This flange takes the torque from a robot joint's gear into the next casting. One design serves two places in each arm, 600 a year.

Datum is the gear's output face, with plus toward the gear. The gear's output ring is 110 mm across and takes sixteen M5 × 30 screws on a 100 mm circle. A PTFE sealing ring rubs on the flange from 0 to +4, at 137.9 mm diameter. A wire tube, 16.96 mm across, is bonded in the centre.

The next casting starts at −0.5 with a socket 138 mm across and 14 deep, which narrows to 137 over its last 2.7 mm for a seal. In one place ten radial M5 screws at −7 reach 7.5 mm in, every 36° from 90°, the first moved to 96°. In the other, ten M6 screws from 0° and a 5 mm dowel at 9° come through its floor on a 124 mm circle; the screws reach 10 mm in, the dowel 6 mm.

Worst load: 444 N·m of torque or of tilting. Sealing IP54.

Both fastenings end in threads in this piece, so I choose 7075-T6 for their strength. It is turned with all its fits in one chucking, then drilled and tapped in a jig.

A 4 mm rim reaches over the gear's 110 mm ring and centres the flange on it. The web is 9.5 mm thick, and a recess 5 mm deep below it takes the M5 heads, so the end face can sit on the socket's floor.

The spigot is 137.88 mm across. Its last part is slimmer and carries an O-ring 2 mm from the floor, so the spigot alone locates. The radial threads are blind, 8.5 mm deep. Tilted with 444 N·m, the worst of the ten screws carries 2 × 444 / (10 × 0.069) = 1290 N. The M6 threads stand at least 12° from the radial ones, so the holes do not meet.

The part in build123d (millimetres):

```python
"""Large output flange."""

import math
from dataclasses import dataclass
from functools import cache
from build123d import *

JOINT_GAP = 0.5  # between two housings that turn on each other
RATIO = 101
EFFICIENCY = 0.75
LEAD, BREAK = 0.5, 0.3  # lead-in chamfer, broken edge
SLIP = 0.02
BOND = 0.1
SPIGOT_FIT = 0.06  # off the radius of a spigot that goes into a milled socket
GEAR_FIT = 0.04
PITCH = {2.5: 0.45, 3: 0.5, 4: 0.7, 5: 0.8, 6: 1}
TAP_DRILL = {2.5: 2.05, 3: 2.5, 4: 3.3, 5: 4.2, 6: 5}
CLEAR = {2.5: 2.9, 3: 3.4, 4: 4.5, 5: 5.5, 6: 6.6}
HEAD = {2.5: 4.5, 3: 5.5, 4: 7, 5: 8.5, 6: 10}  # ISO 4762
SUNK = 2.24  # ISO 10642: head over thread
PORT_STEP, BAND = 0.5, 1  # the port is this much slimmer than the barrel; depth of the band's seat over its screws
BAND_LIP, LIP_HEIGHT = 0.7, 0.4  # keeps the band from walking onto the turning gap
PORT_SCREWS = 10
SPLINE_SCREWS = 16
ODD_SCREW = 6  # one port screw stands so many degrees off its step, so that a spigot goes on one way only
FRAME_PIN = (3, 8)
GROOVES = 6
CAP_SCREW_IN = 5.5
CAP_SPOT_DEPTH = 1.5
SLIDE_RING = 4
SLIDE_SEAT = 0.5
SLIDE_CORD = 1.5
O_CORD, O_GROOVE, SPIGOT_SEAL = 1, (1.5, 0.8), 2  # the spigot's O-ring: its cord; its groove's width, and depth from the socket's bore; it lies this far from the socket's floor
SEAL_STEP, SEAL_LAND, SEAL_RAMP = 0.5, 2.7, 0.9  # a socket narrows behind its screw holes, so the O-ring passes them free and is squeezed on a ramp of 29 degrees
BEARING_WIDTH = 7
TUBE_BEARING = (17, 26, 5)
SHAFT_BORE = 20
HUB_THREAD = 32
STAR_ROOT = 19
LINING_GRIP = 0.4


@dataclass(eq=False)
class Size:
    """One size of joint module. Its origin is where the axes of joint and port cross; the cap is at +z, the port at +x."""

    name: str
    r: float  # barrel
    out: float  # to the output face
    top: float  # to the cap's crown
    port: float  # to the port's face
    bulge: float  # the finned back stands out this far
    low: float  # and ends this far below the origin
    rim: tuple  # height of the slanted rim at the back and at the port
    crown: tuple  # radius of the cap's edge at the sides and at the back
    groove: tuple  # width, corner, pitch, depth
    panel: tuple  # the sunk field in the crown
    side_screws: float  # angle of the cap's side screws on the bulge
    fin_screws: float  # y of the cap's screws among the fins
    bolt: float  # thread of port and gear screws
    socket: float  # depth of the port's socket
    port_screw: int  # length
    sink: float  # its head lies this far under the band's seat
    gear: int  # strain wave size; the sizes below are its catalogue's
    gear_r: float
    gear_length: float
    ring_circle: float
    spline: tuple  # radius, height, bolt circle radius
    screws: tuple  # length through the outer ring and through the circular spline
    motor: tuple  # stator outside, rotor outside, rotor bore, stack, winding head
    shaft: tuple  # front journal, front bore, thread of the cam screws
    frame_flange: float
    rear: float  # the motor frame's rear face
    winding: tuple  # the motor's lasting N m, and its N m an ampere: at full speed its own voltage is under 80% of the supply
    rating: tuple  # the controller's limits: N m, degrees a second
    leads: tuple  # the motor's: AWG, wires a phase, width of their notches
    brake: float  # newtons on the brake's linings

    def __post_init__(self):
        self.rated = round(self.winding[0] * RATIO * EFFICIENCY)  # within the gears' limits for average torque: 281 N m (large) and 64 (small)
        self.amps = round(self.winding[0] / self.winding[1], 1)
        self.slip = round(LINING_GRIP * self.brake * (HUB_THREAD / 2 + BREAK + STAR_ROOT) / 1000, 1)  # 444 N m (large) and 91 (small) at the joint; the gears bear 841 and 191 for a moment
        self.back = -self.r - self.bulge
        self.groove_floor = self.back + self.groove[3]
        self.slope = math.degrees(math.atan2(self.rim[1] - self.rim[0], self.r - self.back))
        self.port_r = self.r - PORT_STEP
        self.band_r = self.port_r - BAND
        self.head_r = self.band_r - self.sink
        self.band = self.port - self.r - 0.1
        self.screw_depth = round(SUNK * self.bolt / 2 + BAND_LIP + LIP_HEIGHT / 2, 1)
        self.spigot = self.gear_r - 2
        self.seal_r = self.spigot - SEAL_STEP
        self.gear_bore = self.gear_r + GEAR_FIT
        self.recess = self.spline[2] + HEAD[self.bolt] / 2 + 1
        self.web = JOINT_GAP + self.socket - self.bolt
        self.face_circle = round((self.spigot + self.recess) / 2 + 0.3)
        self.cup_r = self.gear * 1.27  # the size is the pitch diameter in tenths of an inch
        self.race = self.spline[0] + 1.5
        self.gear_back = self.gear_length - self.out
        self.seat = self.gear_back + self.frame_flange
        self.ledge = self.spline[1] + 1 + self.screws[0] - self.out  # tapped through, as far as the gear's screws reach
        self.frame_r = self.motor[0] / 2 + 6
        self.frame_circle = self.frame_r - 3
        self.ledge_r = self.frame_r + 2
        self.front_bearing = (self.shaft[0], self.shaft[0] + 12, BEARING_WIDTH)
        self.bearing_z = self.gear_back - 5
        self.stack_z = self.gear_back + 4.5 + self.motor[4]
        self.cam_z = 8 - self.out
        self.cam_circle = round((self.shaft[0] + self.shaft[1]) / 4, 1)
        self.o_rings = (round(2 * self.cup_r + 3.5), round(2 * self.race + 3), round(2 * (self.seal_r - O_CORD)))  # bores: the gear's two faces, the spigot
        self.slide_o_ring = round(2 * (self.gear_r + SLIDE_SEAT - SLIDE_CORD))
        self.bearing_spring = (self.shaft[0] + 7.5, self.shaft[0] + 11.5)
        self.seal_z = SPIGOT_SEAL - self.socket  # from the port's face

    def rim_z(self, x):
        return self.rim[0] + (x - self.back) * math.tan(math.radians(self.slope))

    def rim_place(self):
        return Pos(0, 0, self.rim_z(0)) * Rot(0, -self.slope, 0)

    def grooves(self):
        return [(k - (GROOVES - 1) / 2) * self.groove[2] for k in range(GROOVES)]

    def cap_screws(self):
        """Each cap screw's spot face in the housing."""
        half = [polar(self.r - CAP_SCREW_IN, 30)]
        if self.side_screws:
            x, y = polar(self.r - CAP_SCREW_IN, self.side_screws)
            half.append((x - self.bulge, y))
        if self.fin_screws:
            half.append((self.groove_floor + CAP_SCREW_IN, self.fin_screws))
        return [(x, side * y, round(self.rim_z(x) - CAP_SPOT_DEPTH, 1)) for x, y in half for side in (1, -1)]


LARGE = Size("Large", r=75, out=82, top=88, port=88, bulge=25, low=57, rim=(40, 76), crown=(9, 20), groove=(6.4, 2.3, 10, 7), panel=(77, 66), side_screws=104, fin_screws=10,
             bolt=5, socket=14, port_screw=12, sink=0, gear=32, gear_r=71, gear_length=42, ring_circle=66, spline=(55, 11, 50), screws=(50, 30),
             motor=(104, 66, 40, 30, 7), shaft=(40, 29, 3), frame_flange=5, rear=13, winding=(3.1, 0.22), rating=(330, 120), leads=(18, 2, 15), brake=310)
SMALL = Size("Small", r=51, out=64, top=60, port=60, bulge=16, low=48, rim=(17, 52), crown=(6, 18), groove=(4, 1.9, 7, 5), panel=(52, 48), side_screws=0, fin_screws=14,
             bolt=3, socket=10, port_screw=8, sink=4, gear=20, gear_r=45, gear_length=29, ring_circle=42, spline=(35, 8, 31), screws=(35, 20),
             motor=(60, 38, 30, 13, 4.5), shaft=(30, SHAFT_BORE, 2.5), frame_flange=4, rear=-4, winding=(0.55, 0.14), rating=(56, 180), leads=(22, 1, 9), brake=65)
ON_FLOOR = (Align.CENTER, Align.CENTER, Align.MIN)
TO_PORT = Rot(0, 90, 0)


def polar(r, angle):
    return r * math.cos(math.radians(angle)), r * math.sin(math.radians(angle))


def circle_of(r, z, angles):
    """Places on a circle; angles is a list, or a number of even steps from +x."""
    return [Pos(*polar(r, a), z) for a in ([360 * k / angles for k in range(angles)] if isinstance(angles, int) else angles)]


def radial(r, z):
    """The port screws' places round the z axis, each with its own z pointing outward."""
    return [Rot(0, 0, 90 + 360 * k / PORT_SCREWS + ODD_SCREW * (k == 0)) * Pos(r, 0, z) * TO_PORT for k in range(PORT_SCREWS)]


def corners(rows):
    """Rows of (r, z) or (r, z, chamfer) as plain corners."""
    points = []
    for k, row in enumerate(rows):
        for other in (rows[k - 1], rows[(k + 1) % len(rows)]) if len(row) > 2 else [None]:
            share = row[2] / math.dist(row[:2], other[:2]) if other else 0
            points.append(tuple(a + share * (b - a) for a, b in zip(row[:2], other or row)))
    return points


def half_section(rows, rounds=()):
    """The sketch to revolve about z; rounds are (r, z, radius)."""
    with BuildSketch(Plane.XZ) as sketch:
        with BuildLine():
            Polyline(*corners(rows), close=True)
        make_face()
        for r, z, radius in rounds:
            fillet(sketch.vertices().sort_by_distance((r, z, 0))[0], radius)
    return sketch.sketch


def ring_rows(inner, outer, z0, z1):
    return [(inner, z0), (outer, z0), (outer, z1), (inner, z1)]


def groove_rows(inner, outer, z, width):
    return ring_rows(inner, outer, z - width / 2, z + width / 2)


def turned(rows, rounds=()):
    with BuildPart() as piece:
        revolve(half_section(rows, rounds), Axis.Z)
    return piece.part


def drill_depth(d, depth):
    return depth + 2 * PITCH[d]


@cache
def tapped(d, depth):
    """A blind tapped hole down from z = 0: the thread, the tap drill beyond it, and its point."""
    core, deep = TAP_DRILL[d] / 2, drill_depth(d, depth)
    return turned([(0, 0), (d / 2, 0), (d / 2, -depth), (core, -depth), (core, -deep), (0, -deep - 0.6 * core)])


def seal_land_rows(s, face, end):
    """The end of a spigot that carries the O-ring; face: the z of its socket's face. It clears the bore, so the spigot alone locates."""
    ramp = face - s.socket + SEAL_LAND
    return [(s.seal_r - BOND, end, BREAK), (s.seal_r - BOND, ramp + LEAD), (s.spigot - SPIGOT_FIT, ramp + SEAL_RAMP + 2 * BOND)]


def seal_groove(s, face):
    return half_section(groove_rows(s.seal_r - O_GROOVE[1], s.r, face + s.seal_z, O_GROOVE[0]))


def output_flange_rows(s):
    """z = 0 lies on the circular spline."""
    end, outer, bore = -JOINT_GAP - s.socket, s.spigot - SPIGOT_FIT, TUBE_BEARING[0] / 2
    return [(bore, -s.web), (s.recess, -s.web), (s.recess, end, BREAK), *seal_land_rows(s, -JOINT_GAP, end), (outer, SLIDE_RING, LEAD),
            (s.spline[0], SLIDE_RING, LEAD), (s.spline[0], 0), (bore, 0, BREAK)]


def port_thread(s):
    return s.port_screw + 1 - (s.head_r - s.spigot)  # the screw and a turn to spare


FACE_THREADS = {LARGE: (6, 11.5), SMALL: (3, 6.5)}  # for the base and the tool flange: size, depth
FACE_PINS, FACE_PIN_ANGLE = {LARGE: (5, 12), SMALL: FRAME_PIN}, 9  # their dowels


def face_pin(s, z):
    return Pos(*polar(s.face_circle, FACE_PIN_ANGLE), z)


s = LARGE

with BuildPart() as piece:
    revolve(half_section(output_flange_rows(s)), Axis.Z)
    revolve(seal_groove(s, -JOINT_GAP), Axis.Z, mode=Mode.SUBTRACT)
    with Locations(circle_of(s.spline[2], 0, SPLINE_SCREWS)):
        Hole(CLEAR[s.bolt] / 2)
    with Locations(radial(s.spigot, -JOINT_GAP - s.screw_depth)):
        add(tapped(s.bolt, port_thread(s)), mode=Mode.SUBTRACT)
    if s in FACE_THREADS:
        with Locations([at * Rot(180, 0, 0) for at in circle_of(s.face_circle, -JOINT_GAP - s.socket, PORT_SCREWS)]):
            add(tapped(*FACE_THREADS[s]), mode=Mode.SUBTRACT)
        with Locations(face_pin(s, -JOINT_GAP - s.socket)):
            Cylinder((FACE_PINS[s][0] + SLIP) / 2, FACE_PINS[s][1] / 2 + 1, align=ON_FLOOR, mode=Mode.SUBTRACT)

result = piece.part
```
